Design the wheel that passes a motor's torque to the input sleeve of a hollow reducer. From the sleeve's end face, a 94 mm pilot stands 5 mm high, surrounded by eight M6 threads on a 112 mm circle; an 80 mm cable tube passes through the middle. The driving pinion has 26 teeth of module 2, reaches from 0 to 24 mm above that face, and runs 126 mm from the wheel's axis. The roof of the housing is 26 mm above the face. The wheel carries up to 188 N m at about 780 rpm, reversing, in a closed grease chamber. Play between the teeth shows up at the robot's tool, so it must be small. 300 wheels a year are needed.

A centre distance of 126 mm with 26 teeth of module 2 gives 100 teeth here, and a tip diameter of 204 mm. At 188 N m the tooth force is 1.9 kN, which a 20 mm face carries easily in case-hardened 16MnCr5. The blank is turned, drilled and hobbed, then hardened and ground. The teeth are thinned by only 0.12 mm, to keep the play low.

The roof decides the section. M6 heads on top of a 20 mm wheel would stand 26 mm high and touch it. The inner web is therefore 12 mm thick, and the heads lie 2 mm below the top, in a recess 125 mm across. The rim outside that recess keeps the full width, with 35 mm of metal under the tooth roots.

The 94 mm bore centres the wheel on the sleeve's pilot. Eight screws at about 16 kN each grip 8 × 16 × 0.15 × 0.056 = 1.1 kN m, so friction carries the torque and no key is needed.

CAD program (build123d, mm):

```python
"""J1 centre gear."""

import math
from typing import NamedTuple
from build123d import *

STOCK = 3  # on cast faces that are machined
LEAD_IN = 1  # chamfer of seats and spigots
PITCH = {3: 0.5, 4: 0.7, 5: 0.8, 6: 1, 8: 1.25, 10: 1.5, 12: 1.75, 14: 2, 16: 2, 20: 2.5}  # ISO 261, coarse
CLEAR = {3: 3.4, 4: 4.5, 5: 5.5, 6: 6.6, 8: 9, 10: 11, 12: 13.5, 14: 15.5}  # ISO 273, medium
HEAD = {3: (5.5, 2.5), 4: (7, 3), 5: (8.5, 4), 6: (10, 5), 8: (13, 6), 10: (16, 8), 12: (18, 10), 14: (21, 12)}  # ISO 4762: head, key


class GearPair(NamedTuple):
    """Pinion and centre gear ahead of a hollow reducer."""
    module: float
    pinion: int
    wheel: int
    width: float
    gap: float  # from the reducer's input end to the wheel
    pilot: float  # of the wheel on the input sleeve
    circle: float
    screw: int
    angle: float  # where the motor stands round the axis
    hub: float  # of the pinion

    @property
    def distance(self):
        return self.module * (self.pinion + self.wheel) / 2


J1_GEARS = GearPair(2, 26, 100, 20, 6, 94, 112, 6, 36, 44)
BACKLASH = 0.12  # of each gear
Z = Vector(0, 0, 1)


def polar(radius, angle):
    return radius * math.cos(math.radians(angle)), radius * math.sin(math.radians(angle))


def ring(circle, angles):
    """Spots on a bolt circle: at the angles given, or so many of them, half a step off the x axis."""
    return [polar(circle / 2, a) for a in ([(k + 0.5) * 360 / angles for k in range(angles)] if isinstance(angles, int) else angles)]


def outline(corners):
    """A polygon through (x, y); a corner (x, y, radius) is rounded."""
    with BuildSketch() as sketch:
        with BuildLine():
            Polyline(*[c[:2] for c in corners], close=True)
        make_face()
        for x, y, radius in (c for c in corners if len(c) == 3):
            fillet(sketch.vertices().sort_by_distance((x, y, 0))[0], radius)
    return sketch.sketch


def oblong(long, wide, radius, at=(0, 0)):
    return outline([(at[0] + a * long / 2, at[1] + b * wide / 2, radius) for a, b in ((-1, -1), (1, -1), (1, 1), (-1, 1))])


def slab(sketch, plane, thick, edge=0, taper=0, both=False):
    """A sketch extruded from a plane, with the edges of its far face (or of both) rounded."""
    with BuildPart() as part:
        extrude(sketch, amount=abs(thick), dir=Z * math.copysign(1, thick), taper=taper)
        if edge:
            ends = part.faces().filter_by(Plane.XY).group_by(Axis.Z)
            fillet([e for f in (ends[0] + ends[-1] if both else ends[-1 if thick > 0 else 0]) for e in f.edges()], edge)
    return part.part.moved(plane.location)


def turned(profile, plane=Plane.XY):
    """A profile of (radius, height) or (radius, height, fillet) revolved about a plane's normal."""
    with BuildPart() as part:
        revolve(Plane.XZ * outline(profile), Axis.Z)
    return part.part.moved(plane.location)


def stepped(steps, start=0, bore=0):
    """The profile of a shaft or ring from (diameter, end) steps."""
    corners, z = [(bore / 2, start)], start
    for d, end in steps:
        corners += [(d / 2, z), (d / 2, end)]
        z = end
    return [*corners, (bore / 2, z)]


class Seat(NamedTuple):
    """A machined round face or bore. Its floor lies in the plane; metal is taken away up to height above it."""
    name: str
    at: Plane
    d: float
    height: float
    inner: float = 0
    fit: bool = False  # H7, with a lead-in chamfer

    def shapes(self):
        r, mouth = self.d / 2, LEAD_IN * self.fit
        wall = [(r, self.height - mouth), (r + mouth, self.height), (r + mouth, self.height + STOCK), (self.inner / 2, self.height + STOCK)] if self.fit else [(r, self.height), (self.inner / 2, self.height)]
        return [turned([(self.inner / 2, 0), (r, 0), *wall], self.at)]


class Pad(NamedTuple):
    """A raised face that is milled flat."""
    name: str
    at: Plane
    long: float
    wide: float
    height: float = STOCK + 2
    corner: float = 8
    floor: float = 0  # fillet round its floor

    def shapes(self):
        return [slab(oblong(self.long, self.wide, self.corner), self.at.offset(self.height), -self.height, edge=self.floor)]


class Holes(NamedTuple):
    """Holes that go down from a plane: "drill", "ream", "flat" (a counterbore or spot face) or "tap" (to depth, drilled three pitches further)."""
    name: str
    at: Plane
    spots: list
    d: float
    depth: float
    kind: str = "drill"
    through: bool = False
    fine: float = 0

    @property
    def pitch(self):
        return self.fine or PITCH[self.d]

    @property
    def core(self):
        return math.ceil(round((self.d - self.pitch) * 10, 3)) / 10

    @property
    def drilled(self):
        return self.depth + 3 * self.pitch if self.kind == "tap" and not self.through else self.depth

    def places(self, down=0):
        return [self.at.location * Pos(u, v, -down) for u, v in self.spots]

    def shapes(self):
        steps = [(self.core, -self.depth), (self.d, 0)] if self.drilled > self.depth else [(self.d, 0)]
        hole = turned(stepped(steps, -self.drilled))
        return [hole.moved(place) for place in self.places()]


def cut(features):
    """Takes machined features out of the part that is being built."""
    for kinds in ((Seat, Pad), (Holes,)):
        if shapes := [shape for feature in features if isinstance(feature, kinds) for shape in feature.shapes()]:
            add(shapes, mode=Mode.SUBTRACT)


class Turning(NamedTuple):
    """A turned piece: its outside and its bore, each as (radius, z) corners from its lowest z to its highest."""
    outside: list
    bore: list

    def shape(self):
        return turned([*self.outside, *self.bore[::-1]])


def shaft(start, *steps, bore=False, chamfer=LEAD_IN):
    """Corners from (diameter, end) steps, with a chamfer on every edge that stands out."""
    corners, way, z = [], -1 if bore else 1, start
    for k, (d, end) in enumerate(steps):
        before, after = (d > 0 and (not 0 <= n < len(steps) or way * (d - steps[n][0]) > 2 * chamfer and steps[n][0] > 0) for n in (k - 1, k + 1))
        corners += [(d / 2 - way * chamfer, z), (d / 2, z + chamfer)] if before else [(d / 2, z)]
        corners += [(d / 2, end - chamfer), (d / 2 - way * chamfer, end)] if after else [(d / 2, end)]
        z = end
    return corners


def gear_outline(module, teeth):
    """Involute teeth of 20 degrees; one of them points along x."""
    pitch, pressure = module * teeth / 2, math.radians(20)
    base, root, tip = pitch * math.cos(pressure), pitch - 1.25 * module, pitch + module

    def half(radius):
        roll = math.acos(min(base / radius, 1))
        return math.degrees((math.pi * module / 2 - BACKLASH) / (2 * pitch) + math.tan(pressure) - pressure - math.tan(roll) + roll)

    foot, step, edges = max(root, base), 360 / teeth, []
    for angle in (k * step for k in range(teeth)):
        for way in (-1, 1):
            edges.append(Edge.make_three_point_arc(*[polar(r, angle + way * half(r)) for r in (foot, (foot + tip) / 2, tip)]))
            if foot > root:
                edges.append(Edge.make_line(*[polar(r, angle + way * half(foot)) for r in (root, foot)]))
        edges.append(Edge.make_three_point_arc(*[polar(tip, angle + way * half(tip)) for way in (-1, 0, 1)]))
        edges.append(Edge.make_three_point_arc(*[polar(root, angle + a) for a in (half(foot), step / 2, step - half(foot))]))
    return Face(Wire(edges))


def centre_gear_profile(gears):
    return Turning(stepped([(gears.module * (gears.wheel + 2), gears.width)])[1:-1], shaft(0, (gears.pilot, 2 * gears.screw), (gears.circle + HEAD[gears.screw][0] + 3, gears.width), bore=True, chamfer=0.4))


def centre_gear_holes(gears):
    return [Holes("Screw holes", Plane.XY.offset(2 * gears.screw), ring(gears.circle, 8), CLEAR[gears.screw], 2 * gears.screw + 1)]


gears = J1_GEARS

with BuildPart() as gear:
    extrude(gear_outline(gears.module, gears.wheel), amount=gears.width, dir=Z)
    add(turned([(0, 0), *centre_gear_profile(gears).bore, (0, gears.width)]), mode=Mode.SUBTRACT)
    cut(centre_gear_holes(gears))

result = gear.part
```
